Two of these space the plates of a gauge movement, so we need 40,000 a year, all alike. Heights are from the rear plate's front face.

- The plates are 1.6 mm thick, 8.8 mm apart, with 3.0 mm holes. The joint is permanent.
- The dial lies 1.2 mm in front of the front plate and should rest on the pillars' ends.
- One pillar anchors the hairspring: a strip 1 mm high and 0.1 mm thick, at 1.4 to 2.4 mm. Its eye is closed round the pillar and soldered, and must not slide up or down.
- The other stops the gear sector, whose prong meets it at 4.6 to 6.2 mm, 2.5 mm from the pillar's axis, with about 3 N.

The inside of the gauge is dry, at -40 to +60 °C.

The stop face 2.5 mm from the axis sets the body at 5 mm diameter. The shoulders against the 3.0 mm holes are then 1 mm wide all round, which keeps the plates square and 8.8 mm apart.

Each end has a 2.96 mm tenon, staked over the plate to a head 4.2 mm across and 1.2 mm high. Staking is permanent and needs no screws. The front heads are also the dial's rests, so their height is held in the staking tool.

A groove 1 mm wide and 4.2 mm in diameter takes the hairspring's eye and fixes its height while it is soldered. Both pillars get the groove, so there is one part to make and no way to mix them up.

I turn it from brass C260, which is ductile enough to stake without cracking and takes solder.

The model, in OpenSCAD:

```openscad
// Pillar.

$fn = 96;

STEP_Z = 22;
PLATE_T = 1.6;
PLATE_GAP = 8.8;
BOSS_H = 1.2;
BASE_TOP = STEP_Z + PLATE_T;
TOP_PLATE_Z = BASE_TOP + PLATE_GAP;
PLAY = 0.04;
SPRING_Z = 25;
SPRING_H = 1;
SPRING_SEAT_D = 4.2;
PILLAR_D = 5;
TENON_HOLE = 3;

// each step is [diameter, length]
PILLAR = [
    [PILLAR_D, SPRING_Z - BASE_TOP],
    [SPRING_SEAT_D, SPRING_H],
    [PILLAR_D, TOP_PLATE_Z - SPRING_Z - SPRING_H]
];
TENON = [[4.2, BOSS_H], [TENON_HOLE - PLAY, PLATE_T]];  // staked head, on which the dial rests, and shank

// height of the first n steps
function height(steps, n) = n == 0 ? 0 : height(steps, n - 1) + steps[n - 1][1];

module turned(steps, z) {
    outline = [
        [0, z],
        for (i = [0 : len(steps) - 1], end = [0, 1])
            [steps[i][0] / 2, z + height(steps, i + end)],
        [0, z + height(steps, len(steps))]
    ];
    rotate_extrude()
        polygon(outline);
}

steps = concat(TENON, PILLAR, [TENON[1], TENON[0]]);

turned(steps, -height(TENON, len(TENON)));
```
